This post carries a toy robot's head and turns it from below.

Datum: the centre of the torso's top face, z up.

- Bearing in the torso, split lengthwise: bore 12.2 mm at z = 0, narrowing to 11.9 at z = -11. The head's weight rests on the top face.
- Below it, a rocker turns the post. Its socket is 11.5 mm round with flats 10.3 apart, from z = -11.3 to -25.2. It is closed below; the leads leave by a notch in its back, which runs from its top down to z = -19.
- The head's two shells close round the post and leave a slot 18.3 mm wide from z = 3.35 to 5.5. This can be widened locally to 31.6 mm.
- The head turns 16.3 degrees each way. A twist of 1.1 N m must be stopped before it reaches the rocker. The torso's top wall, 1.8 mm thick, can be notched for this.
- Seven leads of 0.9 mm run from the torso to the head. Their plug, 16 mm wide, is already on.
- Upward pull: 70 N. Yearly need: 200,000.

Everything here stacks on one axis, so the post is one ABS moulding, parted at its widest plate.

That plate, 18 x 18 x 1.8 mm, sits in the head's slot and can't turn there. Under it a 14 mm shoulder rests on the torso. The journal, 11.95 mm at the top, tapers with the bearing and keeps about 0.2 mm of play. The end has two flats, 10.2 mm apart, and is cemented into the rocker. 70 N over about 60 mm² there is only 1.2 N/mm².

Two pegs, 4.4 mm across, hang from wings of the plate at 13 mm from the axis and reach through the torso's top. A twist of 1.1 N m puts 42 N on each. With a lever of 4.4 mm that is 22 N/mm², which ABS carries.

The plug can't pass a bore of this size. A slit therefore runs down the back into the bore, and the bundle of leads, 2.7 mm across, is laid in sideways. From the lower end up, draft narrows the slit from 3.4 to 2.7 mm and the bore from 6 to 5.3 mm.

The model, in build123d:

```python
"""Neck post. Origin: on the floor under the robot's neck, z up; the centre of the torso's top face is at z = 133."""

import math
from functools import cache
from itertools import accumulate
from build123d import *

UP = ((1, 0, 0), (0, 1, 0), (0, 0, 1))
DRAFT = 1
RIB_DRAFT = 0.6
WALL = 1.8


def tan(degrees):
    return math.tan(math.radians(degrees))


def spot(side, u, v, w):
    return Vector(side[0]) * u + Vector(side[1]) * v + Vector(side[2]) * w


def oblong(u0, u1, v0, v1, r=0):
    return [(u0, v0, r), (u1, v0, r), (u1, v1, r), (u0, v1, r)]


def inset(outline, by):
    """The outline moved inward all round; corner radii follow."""
    ring = [Vector(*p[:2]) for p in outline]
    turn = math.copysign(1, sum(a.cross(b).Z for a, b in zip(ring, ring[1:] + ring[:1])))
    out = []
    for p, a, b, c in zip(outline, ring[-1:] + ring[:-1], ring, ring[1:] + ring[:1]):
        n1, n2 = (Vector(-d.Y, d.X).normalized() * turn for d in (b - a, c - b))
        q = b + (n1 + n2) * (by / (1 + n1.dot(n2)))
        bend = math.copysign(1, n1.cross(n2).Z * turn)
        out.append((q.X, q.Y, max(p[2] - bend * by, 0.2)) if len(p) > 2 and p[2] else (q.X, q.Y))
    return out


def contour(side, outline, w):
    """Straight lines through the corners (u, v) or (u, v, radius)."""
    ring = [spot(side, *p[:2], w) for p in outline]
    ends, edges = [], []
    for p, a, b, c in zip(outline, ring[-1:] + ring[:-1], ring, ring[1:] + ring[:1]):
        r, back, on = p[2] if len(p) > 2 else 0, (a - b).normalized(), (c - b).normalized()
        half = math.radians(back.get_angle(on)) / 2
        ends.append((b + back * (r / math.tan(half)), b + (back + on).normalized() * (r / math.sin(half) - r), b + on * (r / math.tan(half))))
    for (a, m, b), following in zip(ends, ends[1:] + ends[:1]):
        if (a - b).length > 1e-6:
            edges.append(Edge.make_three_point_arc(a, m, b))
        edges.append(Edge.make_line(b, following[0]))
    return Wire(edges)


def curve(side, outline, w, like=None):
    """One smooth closed curve through the points."""
    like = like or outline
    run = [0, *accumulate(math.dist(a[:2], b[:2]) for a, b in zip(like, like[1:] + like[:1]))]
    return Wire([Edge.make_spline([spot(side, *p[:2], w) for p in outline], periodic=True, parameters=run)])


def prism(side, outline, w0, w1, draft=DRAFT, smooth=False):
    """The outline, true at w0, drawn to w1; it narrows on the way by the draft, or widens if that is negative."""
    far = inset(outline, abs(w1 - w0) * tan(draft))
    wires = [curve(side, outline, w0), curve(side, far, w1, outline)] if smooth else [contour(side, outline, w0), contour(side, far, w1)]
    return Solid.make_loft(wires, ruled=True)


def peg(side, at, d, w0, w1, draft=RIB_DRAFT):
    """A round boss or hole, d across at w0; it narrows toward w1 by the draft, or widens if that is negative."""
    base = Plane(spot(side, *at, w0), x_dir=spot(side, 0.6, 0.8, 0), z_dir=spot(side, 0, 0, w1 - w0))
    high = abs(w1 - w0)
    return Solid.make_cone(d / 2, d / 2 - high * tan(draft), high, base) if draft else Solid.make_cylinder(d / 2, high, base)


def pair(u, v):
    return [(u, v), (-u, v)]


def keyed(side, at, d, across, w0, w1):
    """A slim taper with two flats, which carries torque."""
    return peg(side, at, d, w0, w1) & prism(side, oblong(at[0] - across / 2, at[0] + across / 2, at[1] - d, at[1] + d), w0, w1, RIB_DRAFT)


def remove(*solids):
    add(list(solids), mode=Mode.SUBTRACT)


HEAD_Z = 173.5
NECK_D, KEY_WIDE, KEY_Z, KEY_THICK = 14, 18, -37, 1.8
STOP_X, STOP_D, WING = 13, 4.4, 2.8  # two pegs on wings of the neck post stop the head against the torso
TORSO_TOP = 133
JOURNAL_D = 12
NECK_RIB_Z = 122
POST_SEAT = 11.4
POST_FLATS = 10.2
POST_END = 108
POST_BORE = 6
POST_SLIT = 3.4
ROCKER_TOP = NECK_RIB_Z - 0.3


def post_seat(end, by=0.0):
    """By this the rocker turns the neck post."""
    return keyed(UP, (0, 0), POST_SEAT + by, POST_FLATS + by, ROCKER_TOP, end)


def post_hollow(by=0.0):
    """The post's bore, and the slit at its back through which the finished harness is laid in."""
    top, half = HEAD_Z + KEY_Z + KEY_THICK + 0.1 - by, POST_SLIT / 2 + by
    return [peg(UP, (0, 0), POST_BORE + 2 * by, POST_END - 1, top), prism(UP, oblong(-half, half, 0, KEY_WIDE / 2 + 1), POST_END - 1, top, RIB_DRAFT)]


@cache
def make_neck_post():
    key = HEAD_Z + KEY_Z
    with BuildPart() as post:
        with BuildSketch(Plane.XY.offset(key)):
            RectangleRounded(KEY_WIDE, KEY_WIDE, 1.5)
            SlotCenterToCenter(2 * STOP_X, 2 * WING)
        extrude(amount=KEY_THICK)
        add(peg(UP, (0, 0), NECK_D, key, TORSO_TOP + 0.05))
        add([peg(UP, at, STOP_D, key, TORSO_TOP - WALL - 0.4) for at in pair(STOP_X, 0)])
        add(peg(UP, (0, 0), JOURNAL_D - 0.05, TORSO_TOP + 0.05, ROCKER_TOP))
        add(post_seat(POST_END))
        chamfer(post.edges().group_by(Axis.Z)[0], 0.4)
        remove(*post_hollow())
    return post.part


result = make_neck_post()
```
